Two hatches lie flush in the upper shell of a drone's fuselage, and need something to rest on and fasten to. Sizes are from the centre plane and station 0, aft positive, in mm.
- Shell: 1.5 thick, curved both ways.
- Main opening: half-width 154, stations −586 to 198. Nose opening: half-width up to 137, −1005 to −630.
- Main hatch studs, Ø5: ±147 at 130, 15, −100, −215, −325; ±141 at −420; ±134 at −515; 0 at −576.
- Nose hatch screws, M3, with Ø11 nuts behind: ±122 at −740, ±106 at −840, ±83 at −955.
- Must pass upward: a tank 240 wide with 16 corners, −268 to 174; a battery tray 206 wide, −535 to −322.
- Frames meet it from below at −930, −610 and −272.
- Ahead of it, an antenna seat's Ø33 flange lies under the shell, centred at −1028.
- Suction on the main hatch: about 100 N.
- 60 a year.

Both ledges can be one doubler bonded under the shell. I form it from the same 1.5 mm polycarbonate, to the shell's inner curve less a 0.15 mm glue line, then rout and drill it.

Beside the main opening the ledge is 11 to 16 mm wide seen from above, some 22 to 30 mm along its slope. It leaves a mouth 278 mm wide at −338 and 282 mm at its aft end, so tank and tray pass. The studs set this width: their holes run square to a flank that slopes at about 60°, and the mouth is cut upright, so a mouth 286 mm wide at −338 would leave only 0.2 mm between them on the underside at −325. With its corners there at ±139, over 3 mm is left at every stud. Beside the nose opening it widens to about 22 mm, because an 11 mm nut has to sit behind each screw. Outside the main opening the rim laps some 8 mm under the shell for the bond.

Between the openings the shell is only a 44 mm strip. The rim stays whole there for 82 mm, so it stiffens that strip and gives both hatches their end ledges. Two separate rings would leave the strip weak.

The part in CadQuery (millimetres):

```python
"""Hatch rim. One doubler under the deck gives both hatches their ledge."""

import math
import cadquery as cq

BOND = 0.15  # glue line
TRIM = 0.09  # the trimmed edges of formed skins stay this far from their seams
CLEAR = {2.5: 2.9, 3: 3.4, 4: 4.5, 5: 5.5, 6: 6.6}  # ISO 273 clearance holes
REAR_Y = 298
NOSE_JOINT_Y = -1140
SHELL = 1.5
SKIRT = 8  # the sections run on past the chine by this much, for the forming tools
FUSELAGE_ROWS = [  # y; half width at the chine; shoulder's half width and height; height on the centre line
    (-1140, 55, 26, 15, 18), (-1080, 96, 45, 28, 33), (-1020, 122, 58, 38, 44), (-900, 153, 76, 48, 56), (-740, 172, 92, 58, 68), (-570, 181, 108, 66, 77),
    (-420, 184, 122, 84, 93), (-270, 186, 132, 101, 108), (-50, 184, 136, 104, 110), (190, 181, 132, 97, 102), (298, 178, 128, 93, 97)]
BAY_MOUTH = [(106, 180, 35), (141, 148, 25), (139, -338, 400), (126, -538, 20), (88, -566, 110)]  # over 3 from the studs' slanted holes
HATCH_MOUTH = [(80, -648, 75), (121, -694, 40), (71, -974, 20), (38, -987, 60)]
RIM = [(118, 212, 40), (160, 168, 30), (162, -342, 400), (152, -688, 300), (99, -996, 35), (48, -1011, 80)]
RIM_FOOT = 21
HATCH_SCREWS = [(122, -740), (106, -840), (83, -955)]
BAY_STUDS = [(147, y) for y in (130, 15, -100, -215, -325)] + [(141, -420), (134, -515)]
FRONT_STUD_Y = -576
STUD_D = 5


def between(rows, at):
    """The row at a station, on curves that pass through the given rows and never overshoot them."""
    k = min(max(sum(r[0] <= at for r in rows) - 1, 0), len(rows) - 2)
    h = rows[k + 1][0] - rows[k][0]
    t = (at - rows[k][0]) / h

    def rate(i, c):
        return (rows[i + 1][c] - rows[i][c]) / (rows[i + 1][0] - rows[i][0])

    def slope(i, c):
        p, q = rate(max(i - 1, 0), c), rate(min(i, len(rows) - 2), c)
        return 2 * p * q / (p + q) if p * q > 0 else 0

    if not 0 <= t <= 1:
        return [rows[k][c] + rate(k, c) * h * t for c in range(1, len(rows[0]))]
    return [(1 + 2 * t) * (1 - t) ** 2 * rows[k][c] + t * (1 - t) ** 2 * h * slope(k, c) + t * t * (3 - 2 * t) * rows[k + 1][c] + t * t * (t - 1) * h * slope(k + 1, c)
            for c in range(1, len(rows[0]))]


def on_poles(poles, u):
    """A point of the clamped cubic B-spline on these poles, u from 0 to 1."""
    spans = len(poles) - 3
    knots = [0] * 3 + [i / spans for i in range(spans + 1)] + [1] * 3
    k = min(max(int(u * spans), 0), spans - 1)
    p = list(poles[k:k + 4])
    for r in range(1, 4):
        for j in range(3, r - 1, -1):
            a = (u - knots[j + k]) / (knots[j + k + 4 - r] - knots[j + k])
            p[j] = (1 - a) * p[j - 1] + a * p[j]
    return p[3]


def inset(curve, u, station, depth):
    """The point that lies depth under a skin, square to it, in the plane of its section. Points of sections are complex numbers."""
    along = curve(u + 1e-4, station) - curve(u - 1e-4, station)
    inward = 1j * along / abs(along)
    lean = ((curve(u, station + 0.5) - curve(u, station - 0.5)) / inward).real
    return curve(u, station) + inward * depth * math.hypot(1, lean)


def solve(f, low, high):
    """Where f changes its sign between low and high."""
    for _ in range(36):
        middle = (low + high) / 2
        low, high = (middle, high) if (f(middle) > 0) == (f(low) > 0) else (low, middle)
    return low


def spread(a, b, steps):
    return [a + (b - a) * k / steps for k in range(steps + 1)]


def loop(outer, inner):
    """A closed wire: a spline through each run of points, and straight lines from run to run."""
    return cq.Wire.assembleEdges([
        cq.Edge.makeSpline(outer, parameters=list(range(len(outer)))),
        cq.Edge.makeLine(outer[-1], inner[0]),
        cq.Edge.makeSpline(inner, parameters=list(range(len(inner)))),
        cq.Edge.makeLine(inner[-1], outer[0]),
    ])


def symmetric(half, z=0):
    """A closed outline at height z from the corners (x, y, radius) on its +x side."""
    corners = half + [(-x, y, r) for x, y, r in reversed(half)]
    points = [cq.Vector(x, y, 0) for x, y, _ in corners]
    path = cq.Workplane("XY", origin=(0, 0, z))
    for k, (_, _, radius) in enumerate(corners):
        p = points[k]
        a, b = (points[k - 1] - p).normalized(), (points[(k + 1) % len(points)] - p).normalized()
        half_angle = math.acos(a.dot(b)) / 2
        reach = radius / math.tan(half_angle)
        start, end = p + a * reach, p + b * reach
        middle = p + (a + b).normalized() * (radius / math.sin(half_angle) - radius)
        path = path.lineTo(start.x, start.y) if k else path.moveTo(start.x, start.y)
        path = path.threePointArc((middle.x, middle.y), (end.x, end.y))
    return path.close()


def bore(place, d, depth, above=0):
    """A hole that runs from a place down its z axis."""
    origin, normal = place
    return cq.Solid.makeCylinder(d / 2, depth + above, origin - normal * depth, normal)


def both(*places):
    """The places and their starboard twins."""
    return [*places, *(tuple(cq.Vector(-v.x, v.y, v.z) for v in place) for place in places)]


def fuselage_poles(y):
    width, shoulder_x, shoulder_h, height = between(FUSELAGE_ROWS, y)
    chine, shoulder = complex(width, 0), complex(shoulder_x, shoulder_h)
    flank = [chine + (shoulder - chine) * f for f in (-SKIRT / shoulder_h, 0.3, 0.72, 1)]
    return [*flank, complex(0.68 * shoulder_x, (shoulder_h + 3 * height) / 4), complex(0.3 * shoulder_x, height), complex(0, height)]


def fuselage_point(u, y, depth=0.0):
    """x and height from the chine; u runs from the port chine (0) over the centre line (1) to starboard (2)."""
    def curve(u, y):
        p = on_poles(fuselage_poles(y), min(u, 2 - u))
        return p if u <= 1 else -p.conjugate()
    return inset(curve, u, y, depth) if depth else curve(u, y)


def fuselage_run(y, depth):
    return [cq.Vector(p.real, y, p.imag) for p in (fuselage_point(u, y, depth) for u in spread(0, 2, 32))]


def on_deck(x, y, depth=0.0):
    """A place on the deck, or depth under it: its origin, and its z axis square to the skin."""
    u = solve(lambda u: fuselage_point(u, y).real - x, 0, 2)
    p, a, b = (cq.Vector(q.real, v, q.imag) for q, v in ((fuselage_point(s, v), v) for s, v in ((u, y), (u + 0.001, y), (u, y + 0.2))))
    normal = (b - p).cross(a - p).normalized()
    return p - normal * depth, normal


def stations(first, last):
    return [first + (last - first) * f for f in spread(0, 1, max(round((last - first) / 40), 3))]


def fuselage_shell(depth=0.0):
    """The deck before its openings are cut."""
    return cq.Solid.makeLoft([loop(fuselage_run(y, depth), fuselage_run(y, depth + SHELL)[::-1]) for y in stations(NOSE_JOINT_Y + TRIM, REAR_Y - TRIM)])


RIM_DEPTH = SHELL + BOND
HATCH_SCREW_AT = both(*(on_deck(x, y) for x, y in HATCH_SCREWS))
BAY_STUD_AT = both(*(on_deck(x, y, RIM_DEPTH) for x, y in BAY_STUDS)) + [on_deck(0, FRONT_STUD_Y, RIM_DEPTH)]

rim = (
    cq.Workplane(obj=fuselage_shell(RIM_DEPTH))
    .intersect(symmetric(RIM, RIM_FOOT).extrude(400))
    .cut(symmetric(BAY_MOUTH).extrude(400))
    .cut(symmetric(HATCH_MOUTH).extrude(400))
)
for at in HATCH_SCREW_AT:
    rim = rim.cut(bore(at, CLEAR[3], 6, 1))
for at in BAY_STUD_AT:
    rim = rim.cut(bore(at, STUD_D, 4, 1))

result = rim
```
